When our survey drone lands, its tail pushes two carbon tubes forward along the keel. Design the piece that takes this thrust, up to 2.3 kN from each tube, into the floor board.

Datum: centre plane, top of the floor, rear face of the upright frame that stands on it. The tubes are 6 mm outside and 5 mm inside. Their front ends lie 3 mm behind the frame, at y ±14 and 4.2 mm up. They climb aft: at 51 mm behind the frame they are at y ±13.4 and 11.1 mm up.

The floor is 3 mm thick and has two 4.2 mm locating holes on the centre line, 11 and 43 mm behind the frame. The tubes are laid in from above. The next frame is 87 mm behind the first. It works dry, inside the fuselage. We build 300 a year.

A tube's end has only 8.6 mm² of wall. If it alone pushed on the plastic, 2,300 / 8.6 would be 270 MPa, far too much for nylon. The load has to enter along the tube's side.

Each tube therefore lies in an open-topped groove about 48 mm long. The lower half of its surface gives some 450 mm² of bond, at about 5 MPa. The groove has 0.15 mm around the tube for adhesive and follows its climb and slight inward lean. A 2.6 mm end wall stands between tube and frame.

Both grooved blocks share a plate of 51 × 48 mm, 1.2 mm thick. Bonded to the floor, it sees 4,600 / 2,440 = 1.9 MPa. Two 4 mm pegs set its place while the adhesive cures, and stop 0.2 mm short of the floor's underside.

I print it in PA12: the slanted grooves cost nothing extra, and 300 a year would not repay a mould.

The model, in build123d:

```python
"""Keel shoe. Leads the thrust of both keel tubes into the floor

x runs aft, y to the right, z up. The frame's rear face lies at x = 589, the centre plane at y = 0, the top of the floor at z = 84.
"""

from build123d import *

SLIP = 0.2
BELLY_Z = 81
SADDLE_SCREW = (348, 48, 179.5)
KEEL_TUBE = [(592, 88.2), (875, 121.6), (1215, 139)]
KEEL_TUBE_Y = (14, 6)
KEEL_TUBE_D = 6
SHOE_END = 640
LEAD_IN = 0.5
PLY = 3
FLOOR_TOP = BELLY_Z + PLY
REAR_FRAME_X = 586
CELL_L = 66
CELL_ROWS = (2, 3, 4)
PACK_END = 4
BATTERY_X = 219
BATTERY_L = CELL_L * CELL_ROWS[0] + 2 * PACK_END
BOARD_X = 346
BOARD_HOLES = (72, 76)
TRAY_X = 539
TRAY_HOLES = (77, 64)
PEG_D, LUG_FOOT = 4, 57
PEGS = {  # they locate the printed pieces in holes of the floor
    "battery tray": [(BATTERY_X + way * (BATTERY_L / 2 - 2), 0) for way in (-1, 1)],
    "board carrier": [(BOARD_X + way * BOARD_HOLES[0] / 2, 0) for way in (-1, 1)],
    "cradle": [(TRAY_X, side * TRAY_HOLES[1] / 2) for side in (-1, 1)],
    "servo mount": [(528, -20), (566, -20)],
    "shoe": [(600, 0), (632, 0)],
    **{hand: [(SADDLE_SCREW[0] + x, side * LUG_FOOT) for x in (-5, 5)] for hand, side in (("right lug", 1), ("left lug", -1))},
}


def outline(points, radius=0.0):
    """A polygon whose corners are rounded by radius, or by a point's third number."""
    with BuildSketch() as shape:
        area = sum(a[0] * b[1] - a[1] * b[0] for a, b in zip(points, [*points[1:], points[0]]))
        Polygon(*[p[:2] for p in points[::1 if area > 0 else -1]], align=None)
        for p in points:
            if r := p[2] if len(p) > 2 else radius:
                fillet(shape.vertices().sort_by_distance((p[0], p[1], 0))[0], r)
    return shape.sketch.face()


def box_corners(x0, x1, y0, y1):
    return [(x0, y0), (x1, y0), (x1, y1), (x0, y1)]


def across(points, y0=-100, y1=100, radius=0.0):
    """An outline in x and z, carried across from y0 to y1."""
    return Solid.extrude(Plane.XZ.offset(-y0) * outline(points, radius), (0, y1 - y0, 0))


def upright(points, z0=-40, z1=40, radius=0.0):
    """An outline in x and y, carried up from z0 to z1."""
    return Solid.extrude(Plane.XY.offset(z0) * outline(points, radius), (0, 0, z1 - z0))


def lengthwise(points, x0, x1, radius=0.0):
    """An outline in y and z, carried aft from x0 to x1."""
    return Solid.extrude(Plane.YZ.offset(x0) * outline(points, radius), (x1 - x0, 0, 0))


def turned(points):
    """A body of revolution about z through (radius, z)."""
    with BuildPart() as body:
        revolve(Plane.XZ * outline(points), Axis.Z)
    return body.part


def pegs(name):
    """The pegs under a piece that stands on the floor."""
    r, tip = PEG_D / 2, SLIP - PLY
    return [Pos(x, y, FLOOR_TOP) * turned([(0, tip), (r - LEAD_IN, tip), (r, tip + LEAD_IN), (r, 1), (0, 1)]) for x, y in PEGS[name]]


def link_frame(start, end, axis):
    """Origin at start, x toward end, y as near to axis as a right angle to x allows."""
    way = (end - start).normalized()
    return Plane(start, way, way.cross(axis)).location


KEEL_TUBE_AT = Plane((KEEL_TUBE[0][0], KEEL_TUBE_Y[0], 0), (KEEL_TUBE[-1][0] - KEEL_TUBE[0][0], KEEL_TUBE_Y[1] - KEEL_TUBE_Y[0], 0), (0, 0, 1)).location
KEEL_TUBE_ARC = Edge.make_three_point_arc(*[(x - KEEL_TUBE[0][0], 0, z) for x, z in KEEL_TUBE])


def keel_tube_point(x):
    return (KEEL_TUBE_AT * Pos(KEEL_TUBE_ARC @ ((x - KEEL_TUBE[0][0]) / (KEEL_TUBE[-1][0] - KEEL_TUBE[0][0])))).position


start, end = (keel_tube_point(x) for x in (KEEL_TUBE[0][0], SHOE_END))
x0, r, along = REAR_FRAME_X + PLY + SLIP, KEEL_TUBE_D / 2 + 0.15, link_frame(start, end, Vector(0, 1, 0))
with BuildPart() as shoe:
    add([upright(box_corners(x0, SHOE_END, 0, 24), FLOOR_TOP, FLOOR_TOP + 1.2),
         across([(x0, FLOOR_TOP), (SHOE_END, FLOOR_TOP), (SHOE_END, end.Z + 2), (x0, start.Z + 2)], end.Y - r - 1, start.Y + r + 1)])
    add(along * lengthwise([(-r, 10), (-r, -r, r - 0.05), (r, -r, r - 0.05), (r, 10)], -SLIP, 60), mode=Mode.SUBTRACT)
    mirror(about=Plane.XZ)
    add(pegs("shoe"))

result = shoe.part
```
